This is the control panel and sealed lid of a battery float for a pool robot. Measure from the centre of its top face, z up. Below, a round well ends in an edge at 99 mm radius, z -10.05, to be sealed with an O-ring of 3 mm cord. Above, the float's shell has a 196 mm opening, with a slot 4.6 mm wide that runs out from it to y 116.3, and presses down from z -5.5 round it. A circuit board hangs at z -9.4 on five 2.9 mm screws, at (±42, ±36) and (14, 18), with six lamps and an 18 mm button at (0, 16). The lamps shine through a lens with six 6 mm domes on 8.7 mm shoulders, bonded under the panel, at (-25, -2), (-25, -13.5), (-25, -25), (0, -2), (0, -13.5) and (25, -25). The button is a silicone key, whose skirt the board squeezes against the panel to seal it. The top of the battery pack, 130 x 68 mm about (0, 8), is at z -27.4 and must not lift. Two 3 mm charging pins stand at (±6.5, -77), 7.5 mm high, and must not be shorted or mated the wrong way round. The board keeps them dead until it finds the charger. A printed film, 118 mm square, covers the panel. Sun, splashes and pool water; 10,000 a year.

The seal comes first. A groove 3.8 mm wide under the rim seats the O-ring at z -7.7, so the well's edge squeezes the 3 mm cord to 2.35 mm, or 22%. The flange reaches 103 mm radius, and the shell bears on it right above the cord, so clamping does not bend the 2.5 mm plate.

The disc is 195 mm across, moulded in ASA for the sun. A tab at the rim sets which way round it goes. Five bosses take the board's screws, and four hollow posts reach down to z -27.4 and hold the pack.

A collar 9 mm high surrounds the charging pins and stands 1.5 mm above them, so a flat piece of metal laid across it cannot bridge them. A key or a coin on edge still reaches both, and then only the board, which keeps them dead, prevents a short. Slits drain the collar, and a small rib inside admits the plug only one way round. The rib rises to the collar's rim, at 9 mm, so a plug turned the wrong way stops 1.5 mm above the pins' tips; a rib 7.5 mm high would end level with them and leave no gap. Tipped some 17° over the rib, such a plug could still touch the pins with flush contacts, so the charger's designer is asked to sink the contacts 2 mm into the plug. Each pin has a 1.15 mm deep seat for its own O-ring. A 0.25 mm recess takes the film flush.

The model, in FreeCAD:

```python
"""Disc."""

import math

import FreeCAD as App
import Part
from FreeCAD import Vector

WALL = 2.5
DRAFT = 1.0
PIN_DRAFT = 0.6  # ribs, bosses and bores
PILOT = {2.9: 2.3, 3.5: 2.7, 4.2: 3.3}  # cored holes for thread-forming screws
GROOVE_W = 3.8
FLOAT_FACE = -2
FLOAT_WALL = 3.5
DISC_D, OVERLAY, OVERLAY_T, TAB_END, TAB_W = 195, 118, 0.25, 116, 4
BUTTON_AT, BUTTON_D = (0, 16), 18
LAMPS = [(-25, -2), (-25, -13.5), (-25, -25), (0, -2), (0, -13.5), (25, -25)]
LAMP_SEAT = 9
CHARGE_AT, COLLAR_SIZE, COLLAR_H, COLLAR_FLARE, COLLAR_SLITS = (0, -77), (26, 14), 9, 2.5, (-4.5, 4.5)
CHARGE_PINS = [(CHARGE_AT[0] + x, CHARGE_AT[1]) for x in (-6.5, 6.5)]
CONTACT_D = 3
CONTACT_CORD = 1.5
CONTACT_GROOVE = 1.15
WELL_R, WELL_FLOOR, RING_SEAT = 99, -88, -7.7
PACK_SIZE, PACK_Y, PAD_T = (130, 68, 56), 8, 3  # 7S3P of 18650 cells
PANEL_Z = -9.4
PANEL_HOLES = [(sx * 42, sy * 36) for sx in (1, -1) for sy in (1, -1)] + [(14, 18)]


def slope(angle):
    return math.tan(math.radians(angle))


def outline(oblong, z, inset=0.0):
    """A closed outline of an oblong (x0, x1, y0, y1, radius) at height z, moved inward by inset."""
    x0, x1, y0, y1, radius = oblong
    x0, x1, y0, y1 = x0 + inset, x1 - inset, y0 + inset, y1 - inset
    if not radius:
        return Part.makePolygon([Vector(x1, y0, z), Vector(x1, y1, z), Vector(x0, y1, z), Vector(x0, y0, z), Vector(x1, y0, z)])
    r = radius - inset
    bends = []
    for x, y, start in ((x1 - r, y0 + r, -90), (x1 - r, y1 - r, 0), (x0 + r, y1 - r, 90), (x0 + r, y0 + r, 180)):
        angles = [math.radians(start + turn) for turn in (0, 45, 90)]
        bends.append([Vector(x + r * math.cos(a), y + r * math.sin(a), z) for a in angles])
    edges = []
    for bend, following in zip(bends, bends[1:] + bends[:1]):
        edges.append(Part.Arc(*bend).toShape())
        edges.append(Part.makeLine(bend[2], following[0]))
    return Part.Wire(edges)


def stack(oblong, levels):
    """A drafted solid: the outline at each level (height, inset)."""
    return Part.makeLoft([outline(oblong, height, inset) for height, inset in levels], True, True)


def drafted(oblong, start, end, angle=DRAFT):
    """The outline drawn from start to end, narrowing by the angle."""
    return stack(oblong, [(start, 0), (end, abs(end - start) * slope(angle))])


def post(at, d, start, end, angle=PIN_DRAFT):
    """A round boss, pin or hole that is d across at its end and widens toward its start."""
    length = abs(end - start)
    return Part.makeCone(d / 2 + length * slope(angle), d / 2, length, Vector(*at, start), Vector(0, 0, end - start))


def bore(at, d, start, end):
    return Part.makeCylinder(d / 2, end - start, Vector(*at, start))


DISC_FLANGE_R = WELL_R + 4
PACK_TOP = WELL_FLOOR + WALL + PAD_T * 0.7 + PACK_SIZE[2]


def make_section():
    """Half the disc's section, with its top rim rounded."""
    r, under, lips = DISC_D / 2, FLOAT_FACE - FLOAT_WALL, RING_SEAT - 3.4
    inside, outside = WELL_R - GROOVE_W / 2, WELL_R + GROOVE_W / 2
    rim, rounding = r - 0.15, 2
    lean = math.atan2(r - rim, -under)
    x = rim - rounding * math.tan((math.pi / 2 - lean) / 2)
    start, middle, end = [
        Vector(x + rounding * math.cos(a), 0, -rounding + rounding * math.sin(a))
        for a in (lean, (lean + math.pi / 2) / 2, math.pi / 2)
    ]
    points = [
        (0, 0),
        (0, -WALL),
        (inside - 2.1, -WALL),
        (inside - 1.9, lips),
        (inside - 0.1, lips),
        (inside, RING_SEAT),
        (outside, RING_SEAT),
        (outside + 0.1, lips),
        (DISC_FLANGE_R - 0.1, lips),
        (DISC_FLANGE_R, RING_SEAT + 1),
        (DISC_FLANGE_R - 0.05, under),
        (r, under),
    ]
    sides = Part.makePolygon([end] + [Vector(px, 0, pz) for px, pz in points] + [start])
    return Part.Face(Part.Wire(sides.Edges + [Part.Arc(start, middle, end).toShape()]))


def make_disc():
    """The float's top bears on its flange right above the O-ring."""
    disc = make_section().revolve(Vector(0, 0, 0), Vector(0, 0, 1), 360)
    tab = (-TAB_W / 2, TAB_W / 2, DISC_D / 2 - 2, TAB_END, TAB_W / 2 - 0.1)
    disc = disc.fuse(drafted(tab, RING_SEAT + 0.3, -0.2)).removeSplitter()

    (x, y), (length, width) = CHARGE_AT, COLLAR_SIZE
    around = (x - length / 2, x + length / 2, y - width / 2, y + width / 2, width / 2 - 1)
    collar = stack(around, [(0, -COLLAR_FLARE), (0.8, -1), (COLLAR_FLARE, -0.15), (COLLAR_H, 0)])
    collar = collar.cut(stack(around, [(0, 1.7), (COLLAR_H - 0.6, 1.55), (COLLAR_H, 1)]))
    collar = collar.cut([drafted((x + at - 0.6, x + at + 0.6, y - 12, y + 12, 0), 0, COLLAR_H, -DRAFT) for at in COLLAR_SLITS])  # the slits drain it
    disc = disc.fuse(collar).removeSplitter()
    key = drafted((x - 1, x + 1, y + width / 2 - 3, y + width / 2 - 0.7, 0), 0, COLLAR_H)  # keys the charger's plug, and stops it above the pins if it is turned the wrong way
    disc = disc.fuse(key).removeSplitter()

    overlay = outline((-OVERLAY / 2, OVERLAY / 2, -OVERLAY / 2, OVERLAY / 2, 10), -OVERLAY_T, -0.3)
    disc = disc.cut(Part.Face(overlay).extrude(Vector(0, 0, 1 + OVERLAY_T)))

    disc = disc.fuse([post(at, 6, -1, PANEL_Z) for at in PANEL_HOLES]).removeSplitter()
    disc = disc.cut([post(at, PILOT[2.9] - 0.2, PANEL_Z - 1, -WALL, 0.5) for at in PANEL_HOLES])

    pack_posts = [(sx * 56, PACK_Y + sy * 22) for sx in (1, -1) for sy in (1, -1)]
    disc = disc.fuse([post(at, 9, -1, PACK_TOP).cut(post(at, 5.6, PACK_TOP - 1, -WALL)) for at in pack_posts]).removeSplitter()  # hold the pack down

    disc = disc.cut([bore(at, LAMP_SEAT, -4, 1) for at in LAMPS] + [bore(BUTTON_AT, BUTTON_D, -4, 1)])
    for at in CHARGE_PINS:
        disc = disc.cut(bore(at, CONTACT_D + 0.1, -4, 0))
        disc = disc.cut(bore(at, CONTACT_D + 2.5 * CONTACT_CORD, -CONTACT_GROOVE, 0))
    return disc.removeSplitter()


result = make_disc()
Part.show(result)
```
